Two lid hinges are screwed to the 1.5 mm steel strip at the back of a spin coater's cabinet, and this part, inside that strip, takes their screws and leads the lid's moment into the cabinet's sides, whose inner faces are 217 mm apart. The four M3 screws lie 8.5 mm below the deck's top face, at 73.5 and 103.5 mm either side of the middle, and each hinge leaf is 13 mm high and centred on them. The deck's bend takes up the first 3 mm below that face and a pipe plate starts at 25 mm; the worst load is 20 N on the fully open lid, 240 mm from the leaves' lower edges, on each of 150 machines a year.

Pushed against its stop, the lid gives 20 × 0.24 = 4.8 N m. Each leaf then levers on its lower edge, 6.5 mm from the screws, so a screw pulls with about 4.8/(4 × 0.0065) = 185 N. The strip alone would offer an M3 screw three turns of thread and bend between the hinges.

I laser-cut a flat bar from 3 mm stainless 304, tap it, and weld it to strip and sides. Six turns of thread carry 185/(π × 2.5 × 3) = 8 MPa, and no loose nuts are needed behind a closed corner.

It is 217 mm long, so it reaches both sides. The outer screws are only 5 mm from its ends, which passes the load almost straight into them. The bar is 20 mm high and lies from 3.5 to 23.5 mm below the deck's face: 0.5 mm clear of the bend and 1.5 mm clear of the pipe plate.

CAD program (build123d, mm):

```python
"""Hinge bar. Nut bar that leads the lid's moment from the hinges into the sides. Origin: on its outer face, between the screws; y points up to the deck, z into the cabinet."""

from build123d import *

DRILL_POINT = 0.3
WIDTH = 220
SHEET = 1.5
HINGE_BAR_H, HINGE_BAR_T, HINGE_BAR_EDGE = 20, 3, 5
HINGE_X = 88.5
LEAF_PITCH = 30
HINGE_SCREW_X = [s * HINGE_X + u * LEAF_PITCH / 2 for s in (-1, 1) for u in (-1, 1)]
DOWN = (Align.CENTER, Align.CENTER, Align.MAX)
CUT = Mode.SUBTRACT
FACING = {"+x": ((0, 1, 0), (1, 0, 0)), "-x": ((0, -1, 0), (-1, 0, 0)), "+y": ((-1, 0, 0), (0, 1, 0)),
          "-y": ((1, 0, 0), (0, -1, 0)), "+z": ((1, 0, 0), (0, 0, 1)), "-z": ((-1, 0, 0), (0, 0, -1))}


def at(x, y, z, way="+z"):
    """A place whose z axis looks that way."""
    return Plane((x, y, z), *FACING[way]).location


def drill(places, d, depth, blind=False):
    """Holes from each place into the piece; a blind one ends in the drill's point."""
    with Locations(*places):
        Cylinder(d / 2, depth, align=DOWN, mode=CUT)
        if blind:
            with Locations((0, 0, -depth)):
                Cone(0, d / 2, DRILL_POINT * d, align=DOWN, mode=CUT)


with BuildPart() as bar:
    with BuildSketch(), Locations((0, HINGE_BAR_EDGE - HINGE_BAR_H / 2)):
        Rectangle(WIDTH - 2 * SHEET, HINGE_BAR_H)
    extrude(amount=HINGE_BAR_T)
    drill([at(x, 0, HINGE_BAR_T) for x in HINGE_SCREW_X], 3, HINGE_BAR_T)  # M3

result = bar.part
```
